Fingers turn this knob to squeeze a shooting bag from the side.

- Fixed for good to a 1/4-28 steel screw, which runs 10 mm into it.
- Its inner face comes up against a flat upright wall at the end of travel; fingers must still get behind the rim.
- The screw's axis is 34.5 mm above a plate. A screw head stands 3.3 mm high on that plate, under the knob, and needs 18 mm of free height for a hex key. The radius is therefore 13 mm at most.
- Working torque 0.13 N m; allow 0.3 N m.
- 2,000 a year, for use outdoors with cold fingers.

At 22 mm across, the working torque takes only 12 N at the rim, and 20 mm stays free above the screw head below. I mould it in phenolic over the knurled screw, so no pin or glue is needed.

A 12 mm hub stands the rim 3.5 mm off the wall, which leaves an edge for the fingertips. The mould parts at that step. Above it the rim tapers by 0.3 mm over 11.5 mm, and the hub tapers the other way, so both halves draw cleanly.

The 24 grip flutes are about 0.3 mm deep and widen towards the outer end, so they leave the mould without side cores. A dish 1 mm deep sits in the end face, whose rim is rounded by 1 mm. The whole knob is 15 mm long, with 4 mm of material over the screw's end.

The part in FreeCAD (millimetres):

```python
"""Thumb knob, drawn standing on its inner face: z = 0 is the face that meets the wall, and z runs outwards along the screw's axis, which lies level in use."""

import FreeCAD as App
import Part
from FreeCAD import Vector

UNF_1_4_D = 6.35
THUMB_L = 25
THUMB_INSERT = 10
THUMB_D, THUMB_H, THUMB_HUB_D, THUMB_HUB_H, THUMB_FLUTES = 22, 15, 12, 3.5, 24


def make_turned(profile):
    """A solid of revolution from its outline, given from the lower end to the upper."""
    outline = [(0, profile[0][1]), *profile, (0, profile[-1][1])]
    points = [Vector(r, 0, z) for r, z in outline]
    face = Part.Face(Part.makePolygon(points + points[:1]))
    return face.revolve(Vector(0, 0, 0), Vector(0, 0, 1), 360)


def disc_profile(d, h, edge=0.5):
    return [(d / 2 - edge, 0), (d / 2, edge), (d / 2, h - edge), (d / 2 - edge, h)]


THUMB_PROFILE = disc_profile(UNF_1_4_D, THUMB_L + THUMB_INSERT, 0.7)


def make_thumb_screw():
    return make_turned(THUMB_PROFILE)


rim, hub = THUMB_D / 2, THUMB_HUB_D / 2
flute = Part.makeCone(0.7, 1.1, THUMB_H, Vector(rim + 0.4, 0, THUMB_HUB_H))
flutes = [
    flute.rotated(Vector(0, 0, 0), Vector(0, 0, 1), i * 360 / THUMB_FLUTES)
    for i in range(THUMB_FLUTES)
]

knob = make_turned([(hub, 0), (hub + 1.5, THUMB_HUB_H), (rim, THUMB_HUB_H), (rim - 0.3, THUMB_H)])
top_edges = [e for e in knob.Edges if e.BoundBox.ZMin > THUMB_H - 0.01]
knob = knob.makeFillet(1, top_edges)
knob = knob.cut(flutes)
knob = knob.cut(Part.makeCylinder((THUMB_D - 6) / 2, 1, Vector(0, 0, THUMB_H - 1)))
knob = knob.cut(make_thumb_screw().translated(Vector(0, 0, -THUMB_L)))

result = knob
Part.show(result)
```
